Dirt bin for a robot vacuum: slides out rearward, holds 0.4 litre. y runs rearward from the robot's centre, z down from its top, x from the centreline.

- Bay: front y 50.6; half width 97.3 to y 64, 100 at y 93.5, 135 at y 112.4; then the body's 160 mm radius. Belly at z 65, rising 12° behind y 106. Top shell underside: z 6.5. The bay is open below; the bin hangs on its side walls, which are 2.5 mm thick and start at z 10, with room above them for rails out to x ±103. An opening in the bay's front, x ±63 down to z 58.5, takes the ports.
- Front ports, against foam pressing 8 N on a flat face at y 50: dirty air x ±50, z 39–53; clean air x -56.5 to -1.5, z 13.4–21.
- Lid: underside z 9.2, with a foam-edged skirt down to z 13.2; 2 mm hinge pins at y 56.3, z 9.3, out to x ±96.5; two 6 mm hooks, 7° either side of the tail, catching at z 21.7.
- Latch: 21.7 mm wide at the tail, slides 3.2 mm down on a 5.2 mm post at y 144.5, against a spring seated at z 42.

Blocked suction reaches 1,800 Pa. Rinsed often, sometimes dropped. 100,000 a year.

PC-ABS survives drops and rinsing, and one injection moulding leaves no seam to leak. Outer walls are 2.5 mm, those of the pockets 1.3 to 1.5 mm just under their bevelled tops. Blocked suction pulls on the lid with about 0.018 m² × 1,800 Pa = 32 N, so the lid needs support inside its edge.

That support comes from the pockets, and from four ribs on the rear wall under the skirt's edge. Hinges, hooks and latch all pierce the walls, so each stands in a walled pocket outside the dirt chamber. The lid's seal runs round the pockets unbroken, and the lid bears on their walls, which end 0.1 mm below it.

The outside follows the bay with 0.3 mm of gap at the rim and narrows toward the belly by its draft. Two rails at the rim, out to x ±102.5, hang the bin on the bay's side walls, with 0.3 mm of play above and below. At the front a raised pad forms the flat face at y 50 for both foam frames, with the two ports through it.

Hinge eyes are 2.15 mm for the 2 mm pins. Two windows in the rear wall catch the lid's hooks. Under the tail a finger recess surrounds the latch's post, so one hand presses the latch and pulls the bin. Slides in the mould form ports, eyes and windows.

The part in build123d (millimetres):

```python
"""Bin."""

import math
from functools import cache
from build123d import *

SIDES = (-1, 1)  # left, right
DRAFT = 0.6
BODY_R = 160
BELLY = 65
RIM_ROUND = 5
SEAM = 10  # chassis meets top shell
RAMPS = [(-35, 141, 12), (22, 157, 10)]  # belly rises to tail and nose: centre y, flat radius, slope
STEP = [(140, 13.5), (176, -2.5)]  # where the bumper's ends meet the body
BAY = [(97.3, 50.6, 6), (97.3, 64), (100, 93.5), (135, 112.4), (135, 180)]
BAY_NOTCH = (63, 58.5)  # half width and depth of the air ports' opening
PIN_D = 2
FAN = (-29, -52)
INLET, OUTLET = (-50, 50, 39, 53), (FAN[0] - 27.5, FAN[0] + 27.5, 11, 21)  # x0, x1, z0, z1
PORT_SEAT = 50
BIN_GAP, BIN_WALL, GRIP_ANGLE, GRIP_R, GRIP_HOLE = 0.3, 2.5, 13.8, (131, 150), (144.5, 8)
BIN_RIM = 6.8
BIN_LID_T = 2.4
HINGE = (56.3, 9.3)
HINGE_X = 91
HINGE_EYE, HINGE_POCKET = PIN_D + 0.15, (77.5, 62.5)
LID_HOOK_ANGLES = (187, 173)
LID_HOOK_W = 6
LID_HOOK_Z = 21
LID_SEAT = BIN_RIM + BIN_LID_T
LID_SEAL = (4, 4)
SKIRT_Z = LID_SEAT + LID_SEAL[1]
CLEAN_PORT = (*OUTLET[:2], SKIRT_Z + 0.2, OUTLET[3])
CATCH_Z, CATCH_SEAT, CATCH_TRAVEL, CATCH_POCKET, CATCH_POST = 23, 42, 3.2, (11.1, 139), 5.2
TAIL_POCKET = 26


def rim(angle, r=0):
    """A frame on the rim, so many degrees from the nose: x along the rim, -y outward."""
    return Rot(0, 0, angle) * Pos(0, -r)


def spot(frame, x=0, y=0, z=0):
    return tuple((frame * Pos(x, y, z)).position)


def rect(x0, x1, y0, y1, r=0):
    with BuildSketch() as s:
        with Locations(((x0 + x1) / 2, (y0 + y1) / 2)):
            RectangleRounded(abs(x1 - x0), abs(y1 - y0), r) if r else Rectangle(abs(x1 - x0), abs(y1 - y0))
    return s.face()


def disc(x, y, d):
    with BuildSketch() as s:
        with Locations((x, y)):
            Circle(d / 2)
    return s.face()


def outline(points, grow=0):
    """A polygon, moved outward by grow; a third number rounds that corner."""
    p = [Vector(*q[:2]) for q in points]
    hand = math.copysign(1, sum(a.cross(b).Z for a, b in zip(p, p[1:] + p[:1])))
    corners = []
    for before, here, after, given in zip(p[-1:] + p, p, p[1:] + p[:1], points):
        u, v = (here - before).normalized(), (after - here).normalized()
        out = Vector(u.Y + v.Y, -u.X - v.X) * (hand * grow / (1 + u.dot(v)))
        corners.append((here + out, given[2] + math.copysign(1, hand * u.cross(v).Z) * grow if len(given) > 2 else 0))
    with BuildSketch() as s:
        Polygon(*[tuple(c)[:2] for c, _ in corners][::int(hand)], align=None)
        for corner, r in corners:
            if r > 0:
                fillet(s.vertices().sort_by_distance(corner)[0], r)
    return s.face()


def section(points):
    """A closed profile; a point in a list of its own is the middle of an arc."""
    with BuildSketch() as s:
        with BuildLine():
            for k, here in enumerate(points):
                after = points[(k + 1) % len(points)]
                if isinstance(after, list):
                    ThreePointArc(here, after[0], points[(k + 2) % len(points)])
                elif not isinstance(here, list):
                    Line(here, after)
        make_face()
    return s.face()


def prism(face, z0, z1, slope=DRAFT):
    """Extrudes from z0 to z1; it narrows on the way by the draft."""
    way = math.copysign(1, z1 - z0)
    solid = Solid.extrude(Pos(0, 0, z0) * face, (0, 0, z1 - z0))
    walls = [f for f in solid.faces() if abs(f.normal_at().Z) < 1e-6]
    return solid.draft(walls, Plane((0, 0, z0), z_dir=(0, 0, way)), slope) if slope else solid


def block(x0, x1, y0, y1, z0, z1, slope=0):
    return prism(rect(x0, x1, y0, y1), z0, z1, slope)


def across(face, x0, x1):
    """Extrudes a profile in y and z along x."""
    return Plane.YZ * prism(face, x0, x1, 0)


def along(face, y0, y1, slope=0):
    """Extrudes a profile in x and z along y."""
    return Plane.XZ * prism(face, -y0, -y1, slope)


def turned(points, x=0, y=0, angle=360, start=90):
    """Revolves a profile in r and z about an upright axis."""
    return Pos(x, y) * Rot(0, 0, start) * Solid.revolve(Plane.XZ * section(points), angle, Axis.Z)


def rod(x, y, d, z0, z1):
    return prism(disc(x, y, d), z0, z1, 0)


def post(x, y, d, root, tip):
    """A drafted boss or core pin, d across at its tip."""
    return turned([(0, root), (d / 2 + abs(tip - root) * math.tan(math.radians(DRAFT)), root), (d / 2, tip), (0, tip)], x, y)


def flat(shapes):
    return [s for item in shapes for s in (flat(item) if isinstance(item, (list, tuple)) else item.solids())]


def pair(*shapes):
    return [s for one in flat(shapes) for s in (one, one.mirror(Plane.YZ))]


def join(*shapes):
    add(flat(shapes))


def cut(*shapes):
    add(flat(shapes), mode=Mode.SUBTRACT)


def trim(shape):
    add(shape, mode=Mode.INTERSECT)


def fused(*shapes, less=(), within=None):
    """A body of its own: shapes joined, trimmed and cut."""
    with BuildPart() as p:
        join(shapes)
        if within is not None:
            trim(within)
        if less:
            cut(less)
    return p.part


@cache
def belly(inset=0):
    """All that lies on the robot's side of its belly."""
    top = BELLY - inset
    tail, nose = (turned([(0, -20), (r + 70, -20), (r + 70, top - 70 * math.tan(math.radians(slope))), (r, top), (0, top)], 0, y, start=math.copysign(90, y)) for y, r, slope in RAMPS)
    return fused(tail, within=nose)


def rounded_rim(inset):
    """The rear half of the body, with the round between belly and wall."""
    with BuildPart() as p:
        join(prism(Rot(0, 0, -90) * disc(0, 0, 2 * (BODY_R - inset)), SEAM - 5, BELLY + 1))
        trim(block(-200, 200, STEP[1][1] - 5, 200, 0, 70))
        trim(belly(inset))
        fillet(max(p.edges().filter_by(lambda e: e.center().Z > SEAM), key=lambda e: e.length), RIM_ROUND - inset)
    return p.part


def both_halves(points):
    return [*points, *((-p[0], *p[1:]) for p in points[::-1])]


def port(window, y0, y1):
    return along(rect(*window, 2), y0, y1)


@cache
def bin_hull(inset=0):
    z = (BIN_RIM - bool(inset), BELLY + 1)
    with BuildPart() as p:
        join(prism(outline(both_halves(BAY), -BIN_GAP - inset), *z))
        trim(rounded_rim(inset))
    return p.part


def grip(inset):
    """The finger recess at the bin's tail."""
    angle = GRIP_ANGLE + inset / 2.5
    return turned([(GRIP_R[0] - inset, 59.3 - inset * 0.7), (GRIP_R[1] + inset, 53.2 - inset * 1.3), (GRIP_R[1] + inset + 0.4, 62), (GRIP_R[0] - inset, 62)], angle=2 * angle, start=90 - angle)


def hinge_pin(d, x0, x1):
    return across(disc(*HINGE, d), x0, x1)


def catch_notch():
    return block(-8.3, 8.3, 150, 165, CATCH_Z + 2 + CATCH_TRAVEL, 0, -DRAFT)


def hook_windows(y0, y1):
    """Where the lid's hooks catch in the bin's rear wall."""
    return [along(rect(x - LID_HOOK_W / 2 - 1, x + LID_HOOK_W / 2 + 1, LID_HOOK_Z + 0.7, LID_HOOK_Z + 4.2), y0, y1) for x, _, _ in (spot(rim(a, BODY_R - 2)) for a in LID_HOOK_ANGLES)]


def bin_mouth(inset):
    """The plan of the bin's inside at its rim."""
    with BuildSketch() as s:
        add(outline(both_halves(BAY), -BIN_GAP - BIN_WALL - inset))
        Circle(BODY_R - BIN_WALL - inset, mode=Mode.INTERSECT)
    return s.face()


def sealed_room(inset):
    """The plan of the dirt chamber, which leaves out the pockets for hinges, latch and hooks."""
    (x, y), front = HINGE_POCKET, CATCH_POCKET[1]
    with BuildSketch() as s:
        add(bin_mouth(inset))
        add([rect(side * (x - inset), side * 120, 40, y + inset, 2 + inset) for side in SIDES], mode=Mode.SUBTRACT)
        add(rect(-TAIL_POCKET - inset, TAIL_POCKET + inset, front - 1.5 - inset, 170, 2 + inset), mode=Mode.SUBTRACT)
    return s.face()


(w, front), (hx, hy), seat = CATCH_POCKET, HINGE_POCKET, LID_SEAT + 0.1
lead_in = lambda plan, top: prism(plan, top, top + 2.2, 30)
with BuildPart() as p:
    join(bin_hull())
    cut(bin_hull(BIN_WALL), lead_in(bin_mouth(-0.9), BIN_RIM))
    # pockets for latch, lid hooks and hinges, on whose walls the lid rests
    pocket = fused(prism(rect(-TAIL_POCKET, TAIL_POCKET, front - 1.5, 170, 2), seat, 62, -DRAFT),
                   less=[block(-w, w, front, 175, BIN_RIM, 63, DRAFT), pair(block(w + 1.5, TAIL_POCKET - 1.5, front, 175, BIN_RIM, 63, DRAFT))])
    corners = pair(fused(prism(rect(hx, 110, 45, hy, 2), seat, 64, -DRAFT), less=prism(rect(hx + 1.3, 120, 40, hy - 1.3, 0.8), LID_SEAT, 65)))
    ribs = [rim(a) * block(-1, 1, -159, -152, 62, SKIRT_Z, DRAFT) for a in (140, 158, 202, 220)]
    join(fused(grip(2), fused(pocket, corners, less=lead_in(sealed_room(-0.6), seat)), ribs, post(0, GRIP_HOLE[0], GRIP_HOLE[1] + 3, 60, CATCH_SEAT), within=bin_hull(0.8)))
    join(pair(prism(outline([(96, 60), (102.5, 62), (102.5, 96), (99, 94)]), BIN_RIM, SEAM - 0.3)))  # rails
    join(block(0.8 - BAY_NOTCH[0], BAY_NOTCH[0] - 0.8, PORT_SEAT, 52.3, BIN_RIM, BAY_NOTCH[1] - 0.8, DRAFT))  # seat for both port seals
    cut(grip(0), post(0, GRIP_HOLE[0], GRIP_HOLE[1] - 0.2, 62, CATCH_SEAT + 2), rod(0, GRIP_HOLE[0], CATCH_POST + 0.35, CATCH_SEAT - 1, CATCH_SEAT + 3), catch_notch())
    cut(port(INLET, 48, 54.2), port(CLEAN_PORT, 48, 54.2), pair(hinge_pin(HINGE_EYE, HINGE_X + 2, 100)), hook_windows(154, 165))

result = p.part
```
